Design the fixed axle for a 190 mm wheel in a steel fork; the wheel turns on bearings inside its own hub. Measure from the wheel's middle plane. The fork's legs are 8 mm thick, with inner faces at 27 mm to each side and a reamed 20 mm hole in each. The hub's sleeve between them has a 20 mm bore and is 53.5 mm long.

A plastic cover disc closes each side. Its centre has a 3.5 mm floor with a 6.6 mm hole, and this floor lies against the leg's outer face, overlapping the hole all round. The axle has to hold both discs, and must come out sideways for a wheel change.

The wheel carries up to 1.5 kN over wet hospital floors. We build 200 of these a year.

Nothing turns on this axle, so it can be a plain pin. I make it 70 mm long, which is exactly the distance over the two legs: 2 x (27 + 8). Each disc's floor then lies on the axle's end and on the leg at once.

The diameter is 19.96 mm, so it slides through the reamed legs and the sleeve by hand with little play. As a worst case, I put the whole load in the middle of a 62 mm span: 1,500 x 62 / 4 = 23 N m, which gives 30 MPa in a 20 mm bar. I turn it from stainless steel 304 bar, which yields at about 200 MPa, over six times the stress. C45 would be ample for the load too, but it has no protection against the wet floors. With only 0.04 mm of play, rust can seize it in the legs and the sleeve, and then it won't come out for a wheel change. Grease the stainless axle when it goes in, so that the steel round it doesn't rust onto it.

Each end has an M6 thread, 14.5 mm deep. The screws hold the discs, and because these overlap the legs' holes, they also keep the axle from wandering. It needs no shoulder, groove or clip. With one disc off, it pushes straight out.

The model, in CadQuery:

```python
"""Wheel axle."""

import math
import cadquery as cq

PLATE_T = 8
FORK_IN = 27
AXLE_L = 2 * (FORK_IN + PLATE_T)
AXLE_D = 19.96
EDGE = 0.5  # lead-in chamfer on every standing corner

# M6 x 16 hub screws, one in each end
SCREW_D = 6
SCREW_L = 16
GRIP = 3.5
PITCH = 1
TAP = SCREW_L - GRIP + 2 * PITCH  # length of thread
DEPTH = TAP + 3 * PITCH
CORE = (SCREW_D - PITCH) / 2
TIP = CORE * math.tan(math.radians(31))

# stainless steel 304, greased when it goes in
axle = (
    cq.Workplane("XY")
    .circle(AXLE_D / 2)
    .extrude(AXLE_L / 2, both=True)
    .faces("<Z or >Z")
    .edges()
    .chamfer(EDGE)
)

top = AXLE_L / 2
tapped_hole = (
    cq.Workplane("XZ")
    .polyline([
        (0, top),
        (SCREW_D / 2, top),
        (SCREW_D / 2, top - TAP),
        (CORE, top - TAP),
        (CORE, top - DEPTH),
        (0, top - DEPTH - TIP),
    ])
    .close()
    .revolve(360, (0, 0, 0), (0, 1, 0))
)

result = axle.cut(tapped_hole).cut(tapped_hole.mirror("XY"))
```
